- Carries a robot arm's base drive, and with it the whole arm.
- Datum: its seat on the base casting, on the vertical axis.
- Below: a 108 mm pilot bore, shared by casting (8 mm) and base plate (9 mm); eight M6 screws on a 138 circle, 9 mm in; a 6 mm dowel there at 22.5°.
- Above, at 111.5 mm: the drive's flange, with a 92 mm spigot 3 mm long, twelve M4 screws on a 102 circle from 15°, and two M3 screw heads there at 0° and 150°.
- Inside hangs a 60 mm square motor. Its two plugs face 0°, between 13 and 50 mm up.
- Outside, a cable hose rolls round, its near side at 60 mm radius. Its clip sits 12 mm up, with an M4 screw at radius 69.5, −67.5°.
- Load: 150 N m of twist, and about 860 N m of overturning if the arm hits a stop.
- Dry, indoors. 300 a year.

Everything here is round about one axis, so I turn it from 6061 tube in place of boring out solid bar, then drill and mill it.

The hose limits the outside and the motor's flange sets the bore, which leaves 112 over 92 mm, a 10 mm wall. That wall just takes the twelve M4 threads, with 3 mm of metal on either side of each. Two shallow pockets between them receive the M3 heads, and so fix the drive's angle.

A 26 × 42 mm window gives access to the motor's plugs. With the window taken out, the section modulus is about 57,000 mm³, so 860 N m gives 15 MPa. Strength isn't the issue.

The foot is 152 mm across and 12 mm thick, enough for the M6 screws' 9 mm of thread. An 11 mm spigot under it, 0.12 mm smaller than its bore, reaches through the casting and so centres the base plate too. The finish is anodising.

The model, in FreeCAD:

```python
"""Pedestal."""

import math
import FreeCAD as App
import Part
from FreeCAD import Vector

LARGE_PLAY = 0.12
LEAD_IN = 0.5  # chamfer on bores, spigots and shaft ends
PITCH = {4: 0.7}
DRILL_POINT = 140
LARGE_DOWEL = (6, 16)
HAT_25_LENGTH, HAT_25_RING_CIRCLE, HAT_25_RING_SCREWS = 34.5, 102, 12
HOLDING_POCKET = (6.2, 3.5)
PLATE_T = 15
BASE_CIRCLE = 138
BASE_BORE = 108
CLOCK_ANGLE = 22.5  # one dowel between two screws clocks base plate, casting and pedestal
BARREL_FLOOR = 23
PEDESTAL_D, PEDESTAL_BORE, PEDESTAL_FOOT_D, PEDESTAL_FOOT_T, PEDESTAL_SPIGOT = 112, 92, 152, 12, 11
PEDESTAL_WINDOW, PEDESTAL_WINDOW_Z = (26, 42), 57
LOOP_R = 69.5
LOOP_FIXED = -67.5
MOTOR_PLATE_RIM = 8.5
MOTOR_PLATE_BOSS = 6
MOTOR_PLATE_T = MOTOR_PLATE_RIM + MOTOR_PLATE_BOSS
LARGE_FLANGE_SPIGOT = 5.5
DISC_TOP = 189
J1_FACE = DISC_TOP - LARGE_FLANGE_SPIGOT - HAT_25_LENGTH
PEDESTAL_TOP = J1_FACE - MOTOR_PLATE_T


def polar(r, angle, z=0):
    return Vector(r * math.cos(math.radians(angle)), r * math.sin(math.radians(angle)), z)


def ring(z, circle, count, half_step=False):
    """The points of a bolt circle."""
    return [polar(circle / 2, 360 / count * (k + half_step / 2), z) for k in range(count)]


def turn(section):
    """Revolves a section (r, z) about the z axis."""
    points = [Vector(r, 0, z) for r, z in section]
    face = Part.Face(Part.makePolygon(points + points[:1]))
    return face.revolve(Vector(0, 0, 0), Vector(0, 0, 1), 360)


def blind_hole(d, depth, drill, deep):
    """A hole down from the origin, with the drilled hole and its point below it."""
    tip = [(0, -deep - drill / 2 / math.tan(math.radians(DRILL_POINT / 2))), (drill / 2, -deep)]
    step = [(drill / 2, -depth), (d / 2, -depth)] if drill < d else []
    return turn([*tip, *step, (d / 2, 0.01), (0, 0.01)])


def holding_points(z):
    """Two places between a hat reducer's ring screws. They are not opposite, so the drive goes in one way only."""
    step = 360 / HAT_25_RING_SCREWS
    return [polar(HAT_25_RING_CIRCLE / 2, angle, z) for angle in (0, 180 - step)]


BASE_PIN = polar(BASE_CIRCLE / 2, CLOCK_ANGLE)
BASE_PIN_PROUD = (LARGE_DOWEL[1] - BARREL_FLOOR + PLATE_T) / 2
PEDESTAL_H = PEDESTAL_TOP - BARREL_FLOOR

# turned section, with its outside corners chamfered
spigot_r = (BASE_BORE - LARGE_PLAY) / 2
foot_r = PEDESTAL_FOOT_D / 2
outer_r = PEDESTAL_D / 2
bore_r = PEDESTAL_BORE / 2
PEDESTAL_SECTION = [
    (bore_r + LEAD_IN, -PEDESTAL_SPIGOT),
    (spigot_r - LEAD_IN, -PEDESTAL_SPIGOT),
    (spigot_r, -PEDESTAL_SPIGOT + LEAD_IN),
    (spigot_r, 0),
    (foot_r - LEAD_IN, 0),
    (foot_r, LEAD_IN),
    (foot_r, PEDESTAL_FOOT_T - LEAD_IN),
    (foot_r - LEAD_IN, PEDESTAL_FOOT_T),
    (outer_r, PEDESTAL_FOOT_T),
    (outer_r, PEDESTAL_H - LEAD_IN),
    (outer_r - LEAD_IN, PEDESTAL_H),
    (bore_r + LEAD_IN, PEDESTAL_H),
    (bore_r, PEDESTAL_H - LEAD_IN),
    (bore_r, -PEDESTAL_SPIGOT + LEAD_IN),
]
pedestal = turn(PEDESTAL_SECTION)

# reducer screws
screw = blind_hole(4, 13, 4 - PITCH[4], 13 + 2.5 * PITCH[4])
tools = [screw.translated(p) for p in ring(PEDESTAL_H, HAT_25_RING_CIRCLE, HAT_25_RING_SCREWS, True)]

# pockets for the holding screws
d, depth = HOLDING_POCKET
pocket = blind_hole(d, depth, d, depth)
tools += [pocket.translated(p) for p in holding_points(PEDESTAL_H)]

# base screws
tools += [Part.makeCylinder(3, PEDESTAL_FOOT_T + 2, p) for p in ring(-1, BASE_CIRCLE, 8)]

# clocking pin
pin_depth = BASE_PIN_PROUD + 1
pin = blind_hole(LARGE_DOWEL[0], pin_depth, LARGE_DOWEL[0] - 0.2, pin_depth + 1)
pin.Placement = App.Placement(BASE_PIN, App.Rotation(Vector(1, 0, 0), 180))
tools.append(pin)

# hose clip screw
tools.append(Part.makeCylinder(2, PEDESTAL_FOOT_T + 2, polar(LOOP_R, LOOP_FIXED, -1)))

# window for the J1 plugs
w, h = PEDESTAL_WINDOW
window = Part.makeBox(13 + 1, w, h, Vector(outer_r - 13, -w / 2, PEDESTAL_WINDOW_Z - BARREL_FLOOR - h / 2))
window = window.makeFillet(7, [e for e in window.Edges if e.BoundBox.XLength > 10])
tools.append(window)

result = pedestal.cut(tools)
Part.show(result)
```
